- Two of these carry a pair of water headers above a cabinet's cross beams, so that the heat exchangers below don't.
- Datum: cabinet mid-depth is y = 0, rear positive.
- Underneath: two beams with 6 mm flanges covering y = -180 to -135 and 337 to 382. An M8 x 25 bolt comes up through each, at y = -153 and 364. The beams' height can be set to suit the arm.
- On top: two pipes of 114.3 mm, running crosswise at y = -260 and 140. An M10 U-bolt holds each, with legs 62.15 mm either side of the pipe's axis.
- Load: 500 N down from each pipe.
- The arm must come off again for service.
- 600 a year.

The front pipe lies 80 mm ahead of its beam, so the arm has to overhang, and a solid flat bar does that in one sawn piece. I choose 30 x 20 mm in S235, 722 mm long. It ends flush with the rear beam and runs 18 mm past the foremost U-bolt leg.

The weakest places are the 11 mm U-bolt holes, where 19 mm of width is left. Under the rear pipe the stress there is about 44,400 / 1,267 = 35 MPa, and on the overhang about 25 MPa.

At 20 mm thick, the bar can be tapped M8 right through. The bolts come from below and reach 19 mm into it, so no nut is needed on top. It is drilled, tapped and powder coated as a loose part, and bolted in.

The part in FreeCAD (millimetres):

```python
"""Top arm. It lies along x, rear positive, about its own middle: x = 0 is the cabinet's y = 21.075."""

import FreeCAD as App
import Part
from FreeCAD import Vector

SIDES = (-1, 1)
MAIN_D = 114.3
FILTER_Y = -260
PORT_Y = -60
INLET_Y = 2 * PORT_Y - FILTER_Y
OUTLET_Y = 280
CHANNEL_H = 45
ARM_W, ARM_H = 30, 20
ARM_FRONT = -340
GAUGE = 27
BOX_Y = -180
REAR_BEAM_Y = OUTLET_Y + MAIN_D / 2
U_BOLT_R = MAIN_D / 2 + 5

# Tapped for two beams, and drilled for the U-bolts of the headers; all are given by their y.
beams = (BOX_Y, REAR_BEAM_Y)
headers = (FILTER_Y, INLET_Y)
length = beams[1] + CHANNEL_H - ARM_FRONT
middle = ARM_FRONT + length / 2

tapped = [(y + GAUGE - middle, 0) for y in beams]  # M8 x 1.25
drilled = [(y + s * U_BOLT_R - middle, 0) for y in headers for s in SIDES]

arm = Part.makeBox(length, ARM_W, ARM_H, Vector(-length / 2, -ARM_W / 2, -ARM_H / 2))
holes = [
    Part.makeCylinder(d / 2, ARM_H + 2, Vector(x, y, -ARM_H / 2 - 1))
    for points, d in ((tapped, 8), (drilled, 11))
    for x, y in points
]

result = arm.cut(holes)
Part.show(result)
```
